This vertical rod slides up and down 30 times a minute in a humid laboratory machine and carries an arm at its top.

Datum: z = 0 on top of the beam that the rod stands on, in its highest working position.

- Two plain bronze bushes, bore 12 mm, guide it. They and the tube between them fill z = 2 to 143. From this position the rod moves up to 2 mm higher and 122.5 mm lower.
- The beam has a seat of 8 mm diameter, 9 mm deep, with a 3 mm cross-pin hole 4.5 mm below its top.
- The arm is a plate whose inner face lies 2.38 mm from the rod's axis. Its end is 36 mm high, with M5 clearance holes 8 and 28 mm above its lower edge.
- The arm carries 10 N, 205 mm in front of the rod, and must stay in line.
- The housing's ceiling is at z = 332.
- 600 a year.

Running in bronze in damp air calls for a smooth stainless rod: 303 turns well, and centreless grinding gives the surface and the 11.96 mm diameter, 0.04 mm under the bushes.

The length follows from the travel. At the lowest point the arm's flat must still be above the upper bush, so it can't begin below 143 + 122.5 = 265.5 mm. It begins at 269 and is 36 mm high for the arm, which makes 305 mm.

The flat is milled 2.38 mm off the axis and leaves 8.4 mm of steel for two M5 threads. It also keeps the arm from twisting on its screws. The arm's moment of 2,050 N mm gives about 17 MPa across a screw hole.

Below, a 7.98 mm spigot, 8 mm long, enters the beam, and the shoulder takes the load. Flat and cross holes are cut in one set-up, so that arm and beam line up.

The part in FreeCAD (millimetres):

```python
"""Carrier rod. Its shoulder is z = 0."""

import FreeCAD as App
import Part
from FreeCAD import Vector

ROD_D = 11.96
ROD_L = 305
SPIGOT_D = 7.98
SPIGOT_L = 8
PIN_D = 3
PIN_Z = 4.5
ROD_FLAT, ROD_SCREW, ROD_SCREWS = 36, 5, (8, 28)
ARM_T = 4.76
X = Vector(1, 0, 0)


def block(x, y, z):
    """A box between two values on each axis."""
    return Part.makeBox(*(abs(b - a) for a, b in (x, y, z)), Vector(min(x), min(y), min(z)))


def hole(d, z):
    """A cylinder along x, right through the rod."""
    return Part.makeCylinder(d / 2, 2 * ROD_D, Vector(-ROD_D, 0, z), X)


rod = Part.makeCylinder(ROD_D / 2, ROD_L)
spigot = Part.makeCylinder(SPIGOT_D / 2, SPIGOT_L, Vector(0, 0, -SPIGOT_L))
rod = rod.fuse(spigot).removeSplitter()
circles = [e for e in rod.Edges if isinstance(e.Curve, Part.Circle)]
rod = rod.makeChamfer(0.5, [e for e in circles if abs(e.CenterOfMass.z) > 1 or e.Curve.Radius > SPIGOT_D / 2 + 1])
rod = rod.cut(block((-ROD_D, -ARM_T / 2), (-ROD_D, ROD_D), (ROD_L - ROD_FLAT, ROD_L)))
for z in ROD_SCREWS:
    rod = rod.cut(hole(ROD_SCREW, ROD_L - ROD_FLAT + z))
rod = rod.cut(hole(PIN_D, -PIN_Z))

result = rod
Part.show(result)
```
